- One of two parallel beams that carry two travelling carriages across a gantry.
- Datum: mid-length, on top of the supports.
- Supports: steel saddles centred at x = ±2,500 mm, each 200 mm wide, welded underneath. A 10 mm cap closes each end and must not pass the saddle's outer edge.
- On top: a welded rail pad, 50 × 12 mm. Below, between the saddles: a welded flat, 100 × 12 mm and 4,000 mm long. Both work with the beam.
- Room: up to 170 mm wide and 220 mm high.
- Load: 3.63 kN, taken at mid-span. Sag at most 1.3 mm.
- The whole bridge is stress relieved at 600 °C after welding.
- 20 a year.

Sag rules here, not strength. A 150 × 200 × 6 mm tube has I ≈ 2.3 × 10⁷ mm⁴ and alone would sag about 2 mm under 3.63 kN over 5 m. With the pad above and the flat below, I rises to about 4.2 × 10⁷ mm⁴ and the sag falls to 1.1 mm. The bending stress in the bare tube would be only about 20 MPa, so S235 is enough.

A closed section also resists twist when the whole bridge brakes and the carriages push sideways on the rails above the beams. It is bought as cold-formed tube and sawn square to 5,180 mm, which leaves exactly 10 mm for the cap at each saddle edge. Two 50 mm holes, 915 mm each side of the middle, pass through both side walls. They lie at mid-height, where bending stress is lowest, and they open the inside for the furnace.

The model, in CadQuery:

```python
"""Rear girder. Here its length runs along z from one end, +y is up, and the middle of its section is at x = y = 0:
the brief's datum is at y = -100, z = 2590."""

import cadquery as cq

GIRDER = (150, 200, 6)
GIRDER_L = 5180
GIRDER_HOLES = 1830
GIRDER_HOLE_D = 50


def tube(section, length):
    """A cold-formed hollow section along z, from 0; its corners are twice the wall."""
    width, height, wall = section
    outer = cq.Workplane("XY").rect(width, height).extrude(length).edges("|Z").fillet(2 * wall)
    inner = (
        cq.Workplane("XY")
        .rect(width - 2 * wall, height - 2 * wall)
        .extrude(length)
        .edges("|Z")
        .fillet(wall)
    )
    return outer.cut(inner)


def girder():
    holes = (
        cq.Workplane("YZ", origin=(0, 0, GIRDER_L / 2))
        .rarray(1, GIRDER_HOLES, 1, 2)
        .circle(GIRDER_HOLE_D / 2)
        .extrude(GIRDER[0], both=True)
    )
    return tube(GIRDER, GIRDER_L).cut(holes)


result = girder()
```
